The front panel of a 3U, 10 HP plug-in card measures 128.5 x 50.5 mm and closes a housing whose front face is 95 mm long, centred behind it. Taking x across and y along from the panel's centre, captive-screw sleeves snap into slots of 5.9 (x) by 3.3 mm at x ±17.78, y ±61.25; their barbs catch 2.7 mm behind the front face. Two M2.5 countersunk screws at x 0, y ±30 pull the panel onto the housing. A handle is held by M2.5 screws at x ±16, y 51.5. When it is pulled with 100 N, each of these screws pulls with up to 204 N while the handle's foot presses at y 57.5 with 308 N. A lamp shines through at x 9.55, y −41.5. The shop needs 400 panels a year for clean indoor cabinets.

The sleeves decide the thickness: 2.5 mm sheet leaves their barbs 0.2 mm of play. It is also enough for the handle. Bending at the handle screws is 308 N × 6 mm = 1,850 Nmm on a section of 47 mm³, or 39 MPa, far below the yield of 5052-H32.

The handle screws go into threads tapped straight into the sheet, about five turns of M2.5, so no nuts are needed behind the panel. The housing screws sit in 90° countersinks of 5.5 mm, which leave 1.2 mm of straight hole under the cone. The lamp hole is 4.5 mm.

A flat part with slots suits laser cutting, which needs no tool at 400 a year. The screw holes are then drilled, countersunk or tapped, and the panel is painted dark.

The part in build123d (millimetres):

```python
"""Front panel."""

from build123d import *

M25 = 2.5
M25_CLEAR = 2.9
M25_SINK = 5.5
CASE_H = 50.5
MID_Z = CASE_H / 2
LAMP_Y, LAMP_Z, LAMP_HOLE = -41.5, 15.7, 4.5
PANEL_L, PANEL_T = 128.5, 2.5
RACK_HOLES = [(u * 17.78, v * 61.25) for v in (-1, 1) for u in (-1, 1)]
SLEEVE_HOLE = (5.9, 3.3)
PANEL_SCREWS = [(0, -30), (0, 30)]
HANDLE_Y = 51.5
HANDLE_SCREWS = [(-16, 0), (16, 0)]

with BuildPart() as panel:
    with BuildSketch():
        RectangleRounded(CASE_H, PANEL_L, 0.5)
        with Locations(*RACK_HOLES):
            RectangleRounded(*SLEEVE_HOLE, 0.5, mode=Mode.SUBTRACT)
    extrude(amount=PANEL_T)
    with Locations((0, 0, PANEL_T)):
        with Locations((MID_Z - LAMP_Z, LAMP_Y)):
            Hole(LAMP_HOLE / 2)
        with Locations(*PANEL_SCREWS):
            CounterSinkHole(M25_CLEAR / 2, M25_SINK / 2, counter_sink_angle=90)
        with Locations((0, HANDLE_Y)), Locations(*HANDLE_SCREWS):
            Hole(M25 / 2)

result = panel.part
```
